In a mop's wringer, a hand lever pulls a rod through two pivots, one on each side of the pole. This part is one of those pivots. Measured outward from the pole's centre, the lever's cheek runs from 13.0 to 16.9 mm and has a 6.2 mm hole. The rod's steel eye lies outside it, from 17.2 to 18.8 mm, with a 4.1 mm hole. The pole itself fills the space out to 11.1 mm. Inside the cheek there is a groove 9.6 mm wide round the axis. Each pivot carries up to 125 N across its axis while the lever swings 110 degrees, for 10,000 strokes in water. The lever is plastic and must stay free to turn. 400,000 are needed a year.

The lever must turn freely while the eye is held fast, so I make a shoulder rivet, cold headed in 304 stainless steel. A 6 mm journal, 4.3 mm long, runs through the 3.9 mm cheek and leaves 0.4 mm of end play. At 125 N it bears on the plastic with 125 / (6 × 3.9) = 5.3 N/mm² on average, and harder at the outer edge, since the eye pulls from outside the cheek.

Outside the cheek the shank steps down to 4 mm and passes through the eye. The tail is set there to a round head 7.6 mm across. The eye is clamped between that head and the step, so the setting force goes through steel only and the cheek takes none of it.

The inner head has to fit between cheek and pole. It is flat, 9 mm across and 1.3 mm thick, and clears the pole by 0.5 mm.

The model, in CadQuery:

```python
"""Rod rivet. A shoulder rivet, put in from inside the lever; the round head is set outside, tight on the rod's eye.

z runs outward along the rivet's axis, from 0 at the eye's outer face, 18.8 mm from the pole's centre.
"""

import math

import cadquery as cq

PIN_D = 4
ROD_D = 4
ROD_X = 18
RIVET_HEAD, RIVET_DOME = 7.6, 3
RIVET_D, RIVET_FOOT, FOOT_T, RIVET_SEAT = 6, 9, 1.3, 12.9  # the rivets' journals and inner heads
FLAT_T = 0.4 * ROD_D


def rivet_shank():
    """(radius, z) from the flat head inside the lever, along the journal that turns in it, to the shoulder under the rod's eye."""
    foot = RIVET_SEAT - ROD_X - FLAT_T / 2
    return [(0, foot - FOOT_T), (RIVET_FOOT / 2, foot - FOOT_T), (RIVET_FOOT / 2, foot), (RIVET_D / 2, foot), (RIVET_D / 2, -FLAT_T), (PIN_D / 2, -FLAT_T)]


profile = rivet_shank() + [(PIN_D / 2, 0)]
head = RIVET_HEAD
dome = RIVET_DOME
rim = 0.6

# the dome is a spherical cap centred on the axis
cap = dome - rim
dome_r = ((head / 2) ** 2 + cap**2) / (2 * cap)
half_angle = math.asin(head / 2 / dome_r) / 2
dome_mid = (dome_r * math.sin(half_angle), dome - dome_r * (1 - math.cos(half_angle)))

result = (
    cq.Workplane("XZ")
    .polyline(profile + [(head / 2, 0), (head / 2, rim)])
    .threePointArc(dome_mid, (0, dome))
    .close()
    .revolve(360, (0, 0, 0), (0, 1, 0))
)
```
